- Job: stop a robot's shoulder joint once if it runs away past its range, then be replaced. One sits at each end of the travel.
- It lies in a curved groove of an aluminium casting: mean radius 50.5, 11 wide, 6.5 deep, with round ends. The reducer's case, 90 in diameter, closes the groove's inner side. The reducer's flange lies 5 mm off the groove's mouth and the heads of its screws 1 mm off, the nearest 15° to each side of the pin.
- A hardened pin, 10 mm in diameter, runs along the groove's middle. At first contact its centre is 30° short of the centre of the groove's round end.
- Energy to absorb: 25 J at 2.6 rad/s.
- The joint must rest within 5.4° of first contact, and the stop torque should stay below 450 N m.
- A touch at teaching speed, about 0.3 J, must leave it usable.
- Dry, greased surroundings; 2,400 a year.

An elastomer at about 1.3 J/cm³ would need 19 cm³ for 25 J, and the groove has no such room. Metal that yields takes far more, so the buffer is a bar of soft 1050-H14 aluminium, struck on its end.

The bar is 8 wide and 6 thick and follows the groove's outer wall, which keeps it from buckling outward. The 3 mm left free on the inside gives the metal somewhere to swell. With 1,317 mm³ at a flow stress of 115 MPa, shortening it from 27 to 22.9 mm takes 115 x 1.317 x ln(27/22.9) = 25 J. That is 4.5° of travel. The force rises from 5.5 to about 6.5 kN, or 290 to 340 N m. A crash test must confirm this. It must also show that the bar doesn't buckle toward the reducer, where it is thinnest: there it can bow 1.5 mm before a screw head stops it.

A notch 1.5 deep in the nose centres the pin. The round tail fits the groove's end and is glued there. Laser cutting from plate gives this outline without tools, and the flat piece, turned over, serves the other end.

The model, in build123d:

```python
"""J2 buffer."""

import math
from collections import namedtuple
from build123d import *

BUFFER_THICK = 6
UP, DOWN, FRONT, BACK, FAR, NEAR = (Vector(v) for v in [(0, 0, 1), (0, 0, -1), (1, 0, 0), (-1, 0, 0), (0, 1, 0), (0, -1, 0)])


def bolt_circle(diameter, count, start=0, centre=(0, 0)):
    turns = [math.radians(start + 360 * k / count) for k in range(count)]
    return tuple((centre[0] + diameter / 2 * math.cos(t), centre[1] + diameter / 2 * math.sin(t)) for t in turns)


def facing(way, at=(0, 0, 0)):
    """The plane at a point that looks that way. Its x is the model's x, or the model's y if it looks along x."""
    across = FAR if abs(way.X) > 0.99 else FRONT - way * way.X
    return Plane(at, x_dir=across, z_dir=way)


GLUE_PLAY = 0.04
Reducer = namedtuple("Reducer", "flange rim screw bolts body depth face output out_screw out_bolts bore shaft hub hub_length well", defaults=(0,))
J2_GEAR = Reducer(115, (0, 9), 4, bolt_circle(102, 12), 90, 27.5, 21, 76, 4, bolt_circle(57, 12, 15), 19, 24, 32, 9)
J3_GEAR = Reducer(84, (0, 7), 3, bolt_circle(74, 12), 64, 28.5, 20, 54, 3, bolt_circle(40, 12, 15), 19, 24, 32, 9)
ArmStop = namedtuple("ArmStop", "pin depth width span")  # the groove's depth; a buffer's width, and its angle from the pin to the groove's end
ARM_STOPS = {J2_GEAR: ArmStop((10, 20), 6.5, 8, 30), J3_GEAR: ArmStop((8, 16), 6, 6, 40)}
STOP_PIN_PLAY, BUFFER_NOTCH = 0.5, 1.5  # from the pin to the reducer's case and the groove's wall; how deep it sits in a buffer's nose


def stop_track(gear):
    """The radius on which a stop pin runs, and the width of its groove."""
    width = ARM_STOPS[gear].pin[0] + 2 * STOP_PIN_PLAY
    return (gear.body + width) / 2, width


def arc_slot(radius, ends, width):
    with BuildSketch() as sketch:
        with BuildLine(mode=Mode.PRIVATE) as middle:
            CenterArc((0, 0), radius, ends[0], ends[1] - ends[0])
        SlotArc(middle.edge(), width)
    return sketch.face()


gear = J2_GEAR

stop, (radius, width) = ARM_STOPS[gear], stop_track(gear)
with BuildPart() as buffer:
    with BuildSketch():
        add(arc_slot(radius, (0, stop.span), width - GLUE_PLAY))
        Circle(radius + width / 2 - stop.width, mode=Mode.SUBTRACT)
        split(bisect_by=facing(FAR, (0, stop.pin[0] / 2 - BUFFER_NOTCH, 0)))
        with Locations((radius, 0)):
            Circle(stop.pin[0] / 2, mode=Mode.SUBTRACT)
    extrude(amount=BUFFER_THICK)

result = buffer.part
```
